A small competition robot has its wheels between pairs of 3 mm aluminium side plates. Posts hold each pair apart.

- The plates' facing sides are 56 mm apart, and parallel.
- An M4 screw comes through each plate on the post's axis and reaches 7 mm past the plate.
- A moving drive belt passes 7.4 mm from the axis of the nearest post.
- In a crash one post may take the whole knock along its axis: 1,000 N.
- Students remove the outer plate often, with hand tools.
- Indoor use.
- Twelve are needed for the one robot built this year.

The post is a spacer and a nut in one, so I turn it from 6061-T6 round bar and tap both ends. The length is the plates' gap, 56 mm.

I take 8 mm for the diameter. That leaves 2 mm of metal round an M4 thread and 3.4 mm to the belt; a 12 mm post would leave only 1.4 mm. The weakest section is at the end faces, which the chamfer cuts to 7.4 mm across, with pi/4 x (7.4² - 4²) = 30.4 mm². A knock of 1,000 N gives 33 MPa there, about an eighth of the alloy's yield.

The threaded holes are 14 mm deep, twice what the screws use, so a screw never bottoms before it clamps the plate. The middle 28 mm stays solid. Both ends have a 0.3 mm chamfer, which keeps a burr from holding the plate off its seat.

The model, in build123d:

```python
"""Pod standoff."""

from build123d import *

EDGE = 0.3
POD = 56
STANDOFF_D = 8
CUT = Mode.SUBTRACT
STANDING = (Align.CENTER, Align.CENTER, Align.MIN)


def cylinders(d, z0, z1, points=((0, 0),), mode=Mode.ADD, plane=Plane.XY):
    with Locations(*(plane.location * Pos(x, y, z0) for x, y in points)):
        Cylinder(d / 2, z1 - z0, align=STANDING, mode=mode)


def holes(d, z0, z1, points=((0, 0),), plane=Plane.XY):
    cylinders(d, z0, z1, points, CUT, plane)


def outline(points, radius=0, plane=Plane.XY):
    """A polygon with rounded corners."""
    turn = sum(a[0] * b[1] - a[1] * b[0] for a, b in zip(points, points[1:] + points[:1]))
    with BuildSketch(plane) as sketch:
        Polygon(*(points if turn > 0 else points[::-1]), align=None)
        if radius:
            fillet(sketch.vertices(), radius)
    return sketch.sketch


def turned(points, mode=Mode.ADD):
    """Revolves a profile of (radius, z) about z."""
    revolve(outline(points, plane=Plane.XZ), Axis.Z, mode=mode)


POD_THREAD = 14
d = STANDOFF_D
length = POD
thread = 4
depth = POD_THREAD

with BuildPart() as part:
    turned([(0, 0), (d / 2 - EDGE, 0), (d / 2, EDGE), (d / 2, length - EDGE), (d / 2 - EDGE, length), (0, length)])
    holes(thread, 0, depth)
    holes(thread, length - depth, length)

result = part.part
```
